One finger closes a remote gripper with this lever, which turns on a small servo used as an angle sensor. Datum: the servo's output axis and its horn face.
- Horn 16 mm across, four M2 x 6 tapping screws with blunt ends on a 12 mm circle, no more than 3 mm deep; centre recess 5 mm wide, 0.8 mm deep.
- The servo's case lies behind the horn. Its nearest corners are 13.8 mm from the axis and the lever sweeps past them through 51°.
- A coil spring lies round the horn, 20.4 mm across, and stands 2 mm proud of the horn's face. Its free leg runs 18 mm down, 9.65 mm in front of the axis, and pushes the lever open.
- A fixed guard stands 6 mm in front of the horn's face.
- Open, the lever's shoulder rests under a fixed rib, 12 to 15 mm in front of the axis and 1.4 mm above it. Closed, its back meets the grip.
- The finger may pull with 10 N, even at the tip.
- Wanted: 100 a year, easy to see against a black grip.

There are only 6 mm between horn and guard, yet a finger needs width. So the lever is a 5.6 mm hub in front, and below it a paddle 21.6 mm wide that reaches back beside the servo. Behind the hub the paddle is cut away to 14.5 mm radius, which clears the case's corners at 13.8 mm through the whole stroke.

The back is relieved by 2.3 mm for the coil, except for a 16 mm disc that sits on the horn, and a flat takes the spring's leg. Counterbores leave 3.6 mm under the screw heads. A spigot in the horn's recess centres the lever.

The finger lies in a saddle between the tip and a spur above it. With 10 N at the tip, the 3.3 mm front plate alone, about 16 mm wide at the saddle, sees roughly 2 MPa in bending. The finger presses about 9 mm behind that plate's middle, and the twist adds roughly 2 MPa of shear; PLA breaks at some 50 MPa. I print it in red PLA on its flat side, so that the layers run along the lever and no support is needed.

The part in CadQuery (millimetres):

```python
"""Trigger, drawn open. The origin lies on the servo's output axis, 14.5 mm behind the horn's face; -y points from the horn to the guard, +x to the front, +z up."""

import math

import cadquery as cq

SERVO_D = 23
HORN_D = 16
HORN_T = 3
HORN_PCD = 12
HORN_RECESS = (5, 0.8)  # over its centre screw: across, deep
HORN_FACE = SERVO_D / 2 + HORN_T
CLOSE_D = 2.1  # drilled, where the screws clock the lever on its horn
PILOT_GAP = 0.1
HORN_PLATE = 3.6  # under the heads of the horn screws, whose ends then stay 0.6 off the case behind the 3 mm horn
LEAD_IN, EDGE_R = 0.5, 1
HEAD_BORE = 4.2  # for the head of an M2 screw
TRIGGER_HUB, TRIGGER_T, PADDLE_W, TRIGGER_CLOCK = 9.5, 5.6, 21.6, 12
TRIGGER_OUTLINE = [(-4, -11.5), (-0.5, -19), (4, -29), (10.5, -37), (19, -43), (24, -43.7), (26.7, -40), (25.5, -36), (21.5, -31.5),
                   (17, -25), (15.3, -18), (16, -10), (18, -4), (18, -0.5), (15, 1), (11, 1.5)]
PADDLE_CLEAR, COIL_ROOM = 14.5, 2.3  # round the servo; relief behind the lever for the spring
TRIGGER_SPRING = dict(d=1.1, r=9.65, fixed=18, start=90, wind=3 * 360 + 90, moving=18, pitch=1.15, free=60)


def side(y):
    """The plane across the lever at y; its sketch has x and z, and it faces -y."""
    return cq.Workplane("XZ", origin=(0, y, 0))


def polar(radius, angle):
    a = math.radians(angle)
    return (radius * math.cos(a), radius * math.sin(a))


def horn_spigot(y):
    """The pilot that enters the recess of an XL330 horn."""
    return (
        side(y)
        .circle(HORN_RECESS[0] / 2 - PILOT_GAP)
        .extrude(-(HORN_RECESS[1] - PILOT_GAP))
        .faces(">Y")
        .edges()
        .chamfer(0.3)
    )


hub_start, hub_end = 35, 35 + 175
trigger = (
    side(-HORN_FACE - TRIGGER_T)
    .moveTo(*polar(TRIGGER_HUB, hub_start))
    .threePointArc(polar(TRIGGER_HUB, (hub_start + hub_end) / 2), polar(TRIGGER_HUB, hub_end))
    .spline(
        [*TRIGGER_OUTLINE, polar(TRIGGER_HUB, hub_start)],
        tangents=[polar(1, hub_end + 90), polar(1, hub_start + 90)],
        includeCurrent=True,
    )
    .close()
    .extrude(-PADDLE_W)
)
trigger = trigger.faces("<Y").edges().chamfer(LEAD_IN)
trigger = trigger.faces(">Y").edges().fillet(EDGE_R)

# Behind the hub the paddle clears the servo through its whole stroke, and has a flat for the spring's leg
leg = TRIGGER_SPRING["r"] + TRIGGER_SPRING["d"] / 2
clearance = side(-HORN_FACE - COIL_ROOM).circle(PADDLE_CLEAR).extrude(-PADDLE_W)
leg_flat = (
    side(-HORN_FACE - COIL_ROOM)
    .polyline([(leg, 0), (leg, -20), (-12, -29), (-12, 0)])
    .close()
    .extrude(-PADDLE_W)
)
trigger = trigger.cut(clearance.union(leg_flat))

# Hub on the horn, which the coil lies round
trigger = trigger.union(side(-HORN_FACE).circle(HORN_D / 2).extrude(COIL_ROOM))
trigger = trigger.union(horn_spigot(-HORN_FACE))
trigger = (
    trigger.copyWorkplane(side(-HORN_FACE - TRIGGER_T))
    .polarArray(HORN_PCD / 2, TRIGGER_CLOCK, 360, 4)
    .cboreHole(CLOSE_D, HEAD_BORE, TRIGGER_T - HORN_PLATE, TRIGGER_T)
)

result = trigger
```
